The lid of a floating pool robot is screwed to its hull, and this part keeps the joint dry. It must survive 1 m of water for 30 minutes, years of sun-warmed chlorinated splash, and the lid being taken off for repair.

- It lies in a groove 3.7 mm wide and 5 mm deep.
- The lid's tongue stops 2.3 mm above the groove's floor.
- The groove's centreline is a closed loop, mirrored about x = 0, with corners (x, y, radius): 84,−160,8; 84,−233.4,8; 161.5,−215.6,8; 161.5,175.5,7; 38,190,10; 38,137.5,12.
- Screws stand up to 104 mm apart, and the plastic lid must not bow between them.
- 30,000 a year.

The gap is fixed at 2.3 mm, so the section decides the squeeze. A round cord of 3 mm is pressed by 0.7 mm, or 23 %, which leaves a reserve where the lid bows a little between screws. Its section is 7.1 mm² and the closed groove offers 3.7 × 2.3 = 8.5 mm², so the rubber has somewhere to go and doesn't hold the lid up.

I choose silicone of 40 Shore A. It is soft enough for screws 104 mm apart, and it recovers after long squeezing in the warm.

A cord cut from a reel would need a glued joint, which is the likeliest place for a leak. I mould it endless instead, already in the groove's outline, so it drops in without being stretched round the corners. The mould parts at mid-height. Its flash therefore lies on the flanks, while the top and bottom that seal stay clean.

CAD program (FreeCAD, mm):

```python
"""Gasket. An endless cord of 40 Shore A."""

import math
import FreeCAD as App
import Part
from FreeCAD import Vector

SEAL_PATH = [(84, -160, 8), (84, -233.4, 8), (161.5, -215.6, 8), (161.5, 175.5, 7), (38, 190, 10), (38, 137.5, 12)]
CORD = 3


def both_sides(half):
    """A whole outline from its right half."""
    return [*half, *[(-p[0], *p[1:]) for p in reversed(half)]]


def rounded(corners):
    """The wire through anticlockwise corners (x, y, radius)."""
    arcs = []
    for k, (x, y, r) in enumerate(corners):
        here = Vector(x, y, 0)
        come = (here - Vector(*corners[k - 1][:2], 0)).normalize()
        go = (Vector(*corners[(k + 1) % len(corners)][:2], 0) - here).normalize()
        turn = math.atan2(come.cross(go).z, come.dot(go))
        way = math.copysign(1, turn)
        outs = [Vector(v.y, -v.x, 0) * way for v in (come, (come + go).normalize(), go)]
        centre = here - outs[1] * (r / math.cos(turn / 2))
        arcs.append([centre + out * r for out in outs])
    edges = []
    for k, arc in enumerate(arcs):
        edges.append(Part.makeLine(arcs[k - 1][2], arc[0]))
        edges.append(Part.Arc(*arc).toShape())
    return Part.Wire(edges)


path = rounded(both_sides(SEAL_PATH))
first = path.Edges[0]
start = first.valueAt(first.FirstParameter)
along = first.tangentAt(first.FirstParameter)
profile = Part.Wire([Part.makeCircle(CORD / 2, start, along)])
gasket = path.makePipeShell([profile], True, False)

result = gasket
Part.show(result)
```
